Each wheel of a field robot hangs on a horizontal steel tube, 60 mm wide and 90 mm high with 4 mm walls. The tube's end is welded to the flat face of a vertical steel bracket, 124 mm wide. We need a piece that backs up this joint from below, on the tube's centreline.

Measure from the corner where the tube's underside meets the bracket's face. The face runs 115 mm down from there. Along the underside, the rim of a cable grommet begins at 76 mm, and its cables hang straight down.

Bumps and drive thrust together bend the joint with up to 2.1 kN m in the vertical plane. It lives outdoors in mud and rain. There are four to a machine, so 120 a year.

On its own, the tube has to pass 2.1 kN m through walls 86 mm apart, which is 24 kN in each. A triangular plate under the tube deepens the joint from 90 mm to 200 mm, so the welds at the tube's bottom wall are relieved.

I cut it by laser from 6 mm S235, which welds readily to both neighbours. It runs 72 mm along the tube, stopping 4 mm short of the grommet, and 110 mm down the bracket, 5 mm short of its end. The two tips are left blunt, 8 and 10 mm wide, because a sharp point would burn away under the weld. A triangular window with 4 mm corner radii leaves strips at least 16 mm wide all round.

A square inner corner would land on the weld between the tube's bottom wall and the bracket, and a bead with 4 mm legs would hold the plate about 2 mm off both faces. So that corner is cut off at 45°, 8 mm along each edge, which starts the plate 4 mm beyond the bead; the strip between the cut and the window is still over 16 mm wide.

The model, in OpenSCAD:

```openscad
// Arm gusset.

$fn = 96;

GUSSET_T = 6;
WINDOW_R = 4;

// A plate of a (y, z) outline, half to each side of x = 0.
module side_plate(t) {
    rotate([90, 0, 90])
        linear_extrude(height = t, center = true)
            children();
}

difference() {
    side_plate(GUSSET_T)
        polygon([[8, 0], [72, 0], [72, -8], [10, -110], [0, -110], [0, -8]]);  // the cut corner clears the weld under the tube

    side_plate(2 * GUSSET_T)
        offset(r = WINDOW_R) offset(delta = -WINDOW_R)
            polygon([[18, -16], [48, -16], [18, -65]]);
}
```
